Two sonar heads hang side by side under a survey boat, and this upright plate holds both. Twenty a year.

Datum is the centre of the arm that carries it, y to port, z up. The arm's face is 44 wide and 64 high, with M8 threads at z ±18. The multibeam's centre is at y −100, its flange 130 across, with three M5 threads on a 120 circle. The Doppler log's is at y 112, its flange 106 across, with three on a 96 circle. In both, the screws sit at 30, 150 and 270 degrees from the y axis. Both bodies lie behind the plate.

A strike may push 450 N aftward on one head. Constant salt water; the screws are stainless. Nothing may reach more than 75 below the centre.

I mill the plate from 12 mm acetal. It does not corrode next to stainless screws, takes up little water and cuts quickly, which suits 20 a year.

Each head gets a round face larger than its flange, 166 and 144 across, so the flange is backed all round. Both faces are cut flat above and below, to heights of 131 and 118. The lowest edge is thus 65.5 under the centre.

A web 70 high joins them across the arm. It is the weak place: 450 N at the Doppler log's centre acts 90 beyond the arm's edge and gives 40 N m. On 70 × 12² / 6 = 1,680 mm³ that is 24 MPa, less than half of acetal's strength. Inner corners have 8 mm radii.

The holes are 5.5 for the heads and 9 for the arm, and there is a 24 mm opening in front of the multibeam.

The model, in build123d:

```python
"""Sonar plate, drawn lying flat: x is to port, y is up, and z runs forward from the centre of the arm's face."""

import math
from build123d import *

UP = (0, 0, 1)
SIDES = (-1, 1)
CLEAR = {3: 3.4, 4: 4.5, 5: 5.5, 6: 6.6, 8: 9, 10: 11}
SONAR_SCREW_Z = 18
SONAR_PLATE_T = 12
SONAR_FACES = [(-100, 166, 131, 120), (112, 144, 118, 96)]  # middle, across, height, screw circle
SONAR_LINK = 70


def polar(r, angle):
    return r * math.cos(math.radians(angle)), r * math.sin(math.radians(angle))


def drill(points, way, d, depth):
    for point in points:
        add(Solid.make_cylinder(d / 2, depth, Plane(point, z_dir=way)), mode=Mode.SUBTRACT)


def can_screws(circle):
    return [polar(circle / 2, angle) for angle in (30, 150, 270)]


with BuildPart() as plate:
    with BuildSketch() as shape:
        for y, across, high, _ in SONAR_FACES:
            with BuildSketch(mode=Mode.PRIVATE) as face:
                Circle(across / 2)
                Rectangle(across, high, mode=Mode.INTERSECT)
            add(face.sketch.moved(Pos(y, 0)))
        Rectangle(2 * SONAR_FACES[1][0], SONAR_LINK)
        fillet(shape.vertices().filter_by(lambda v: abs(v.Y) > 1), 8)
    extrude(amount=SONAR_PLATE_T)
    drill([(SONAR_FACES[0][0], 0, 0)], UP, 24, SONAR_PLATE_T)
    drill([(y + a, b, 0) for y, _, _, circle in SONAR_FACES for a, b in can_screws(circle)], UP, CLEAR[5], SONAR_PLATE_T)
    drill([(0, s * SONAR_SCREW_Z, 0) for s in SIDES], UP, CLEAR[8], SONAR_PLATE_T)

result = plate.part
```
